This is the lower wall of a box-shaped lifting boom, inside which a smaller tube slides. Positions are measured forward from the boom's pivot.

- Side walls: 10 mm thick, inner faces 140 mm apart. The mouth is at 1,390 mm.
- A plastic wear pad, 100 x 80 mm, passes through this wall at 1,298 mm. It is put in from below and held by a cover with four M8 screws at 132 x 96 mm.
- The pad pushes the cover down with up to 34 kN.
- Bending is greatest at the lift cylinder's eye, at 405 mm: 23 kN m. The box is about 160 mm high between the outer faces of its top and bottom walls.
- This wall's underside lies 65 mm above the pivot, measured square to the wall. The mast's top is rounded to 60 mm about the pivot, with a corner behind. With the boom fully raised, that corner stands up through this wall's plane from 9 mm behind the pivot.
- 200 a year, outdoors.

This wall is one flange of the box, so it is a single flat S355 plate, 140 mm wide and 10 thick, laser-cut and welded between the sides. With its twin on top and the side walls, 23 kN m gives about 80 N/mm² at the cylinder's eye.

It runs from the mouth to 20 mm ahead of the pivot. That leaves 8 mm to the mast's top when the boom is fully raised.

The pad's window is 100.4 x 80.4 mm with 8 mm corners, which locates the pad on all sides. It can be this large because the boom's bending only builds up behind the pad.

Four M8 threads round the window go straight into the 10 mm plate, and each takes 8.5 kN. They are tapped after welding.

The part in CadQuery (millimetres):

```python
"""Boom bottom. x runs back from the pivot, so places ahead of it are negative; the underside lies on z = 0."""

import cadquery as cq

SLIP = 0.4  # the wear pad's play in its window
BOOM_HALF, BOOM_T = 80, 10
BOOM_IN = BOOM_HALF - BOOM_T
MOUTH_U = -1390
BOOM_BOTTOM_END = -20
PAD, PAD_R, PAD_U = (100, 80), 8, -1298
PAD_SCREWS = (132, 96)


def pad_seat(at):
    """The window that a wear pad sits in, and the tapped holes for its cover."""
    seat = (
        cq.Sketch()
        .rect(PAD[0] + SLIP, PAD[1] + SLIP)
        .vertices()
        .fillet(PAD_R)
        .reset()
        .rarray(*PAD_SCREWS, 2, 2)
        .circle(8 / 2)
    )
    return cq.Workplane("XY", origin=(*at, 0)).placeSketch(seat).extrude(BOOM_T)


def boom_flange(end):
    return (
        cq.Workplane("XY", origin=(MOUTH_U, 0, 0))
        .box(end - MOUTH_U, 2 * BOOM_IN, BOOM_T, centered=(False, True, False))
        .cut(pad_seat((PAD_U, 0)))
    )


result = boom_flange(BOOM_BOTTOM_END)
```
